- Middle one of three sliding sections in a model crane's boom; 10,000 a year.
- Datum: this section's rear end, at mid-height; mm.
- Slides in a tube with a room of 11 × 18.4, and carries a section of 8 × 15 inside. Each needs 0.5 of total play both ways.
- Stroke 160 in the outer tube, whose mouth is then 41 ahead of the datum at the top. A stop pin with a 1.7 tip rises from below, at x 210.6 when closed.
- At the rear: a 3.5 rubber friction plug across it, x 3.5, z 5.85.
- On top: a rope guide on two 2 mm pegs, x 204.6, y ±2.9.
- Below: a stop block at x 215.8, on two such pegs and a 2 mm pressed pin between them.
- Front end cut at 30° from upright, longer below.
- Bending: up to 1 N m when lifted by the head. Black, and must slide without flaking.

Both neighbours fit with 0.5 mm of play along the whole stroke, so the section must not taper. That rules out a casting and points to an aluminium extrusion, 6063-T6, sawn to length. Black anodising won't flake as paint would when it slides.

The outside is 10.5 × 17.9 mm. Sides of 1 mm, and a top and bottom of 1.2 mm, leave 8.5 × 15.5 mm inside. At 1 N m the stress is only about 4 MPa, so the room decides the walls, not strength. The thicker top and bottom give the pegs and the pressed pin more grip.

A slot 2.6 mm wide runs along the bottom, 161.7 mm from end to end. With the 1.7 mm pin tip, that gives exactly 160 mm of stroke, stopped at both ends. It ends 3.4 mm short of the pressed pin's hole.

The plug's hole is 3.3 mm, so the rubber stays put. The top is 207.9 mm long, and the bottom 10.3 mm longer.

The model, in CadQuery:

```python
"""Outer section, the middle one of the three. Its rear end, the brief's datum, is at x = 11 here."""

import math
import cadquery as cq

PEG_HOLE = 2.15
MOUTH_ANGLE = 30
MOUTH_SLOPE = math.tan(math.radians(MOUTH_ANGLE))
FLOOR_PINS = (-0.8, 210)
PIN_HOLE = 1.9
PIN_TIP = (1.7, 1.05)
SECTIONS = [(13, 20.8, 4, 212.3, 209.6, 221.6), (10.5, 17.9, 11, 218.9, 215.6, 226.8), (8, 15, 18, 230.7, None, None)]  # 0.5 of play both ways
SECTION_WALL, SECTION_FLANGE, SECTION_R, SECTION_OUT = 1, 1.2, (0.6, 0.4), 160
SLOT_W = 2.6  # a drive pin's tip runs in the next section's slot
PLUG_HOLE = 3.3
PLUG_AT = (3.5, 3.1)
EAR_PEG = 2.9


def both(half):
    return (-half, half)


def section_slot(k):
    """The centres of the ends of a section's stop slot."""
    pin, spare = SECTIONS[k - 1][5] if k else FLOOR_PINS[1], (SLOT_W - PIN_TIP[0]) / 2
    return pin - SECTION_OUT + spare, pin - spare


def plug_place(k):
    _, high, heel, *_ = SECTIONS[k]
    return heel + PLUG_AT[0], high / 2 - PLUG_AT[1]


k = 1

wide, high, heel, mouth, top, bottom = SECTIONS[k]
(first, last), lip = section_slot(k), mouth + high * MOUTH_SLOPE

bore = (
    cq.Workplane("YZ", origin=(heel, 0, 0))
    .rect(wide - 2 * SECTION_WALL, high - 2 * SECTION_FLANGE)
    .extrude(lip - heel)
    .edges("|X")
    .fillet(SECTION_R[1])
)
tube = (
    cq.Workplane("YZ", origin=(heel, 0, 0))
    .rect(wide, high)
    .extrude(lip - heel)
    .edges("|X")
    .fillet(SECTION_R[0])
    .cut(bore)
)

# slanted mouth
tube = tube.cut(
    cq.Workplane("XZ")
    .polyline([(mouth, high / 2), (lip, -high / 2), (lip + 1, -high / 2), (lip + 1, high / 2)])
    .close()
    .extrude(wide, both=True)
)

# stop slot, pin hole and peg holes in the lower flange
lower = cq.Workplane("XY", origin=(0, 0, -high / 2))
tube = (
    tube.cut(lower.center((first + last) / 2, 0).slot2D(last - first + SLOT_W, SLOT_W).extrude(SECTION_FLANGE))
    .cut(lower.pushPoints([(bottom, 0)]).circle(PIN_HOLE / 2).extrude(SECTION_FLANGE))
    .cut(lower.pushPoints([(bottom, y) for y in both(EAR_PEG)]).circle(PEG_HOLE / 2).extrude(SECTION_FLANGE))
)

# peg holes in the upper flange
tube = tube.cut(
    cq.Workplane("XY", origin=(0, 0, high / 2))
    .pushPoints([(top, y) for y in both(EAR_PEG)])
    .circle(PEG_HOLE / 2)
    .extrude(-SECTION_FLANGE)
)

# plug hole across both walls
tube = tube.cut(
    cq.Workplane("XZ").center(*plug_place(k)).circle(PLUG_HOLE / 2).extrude(wide / 2, both=True)
)

result = tube
```
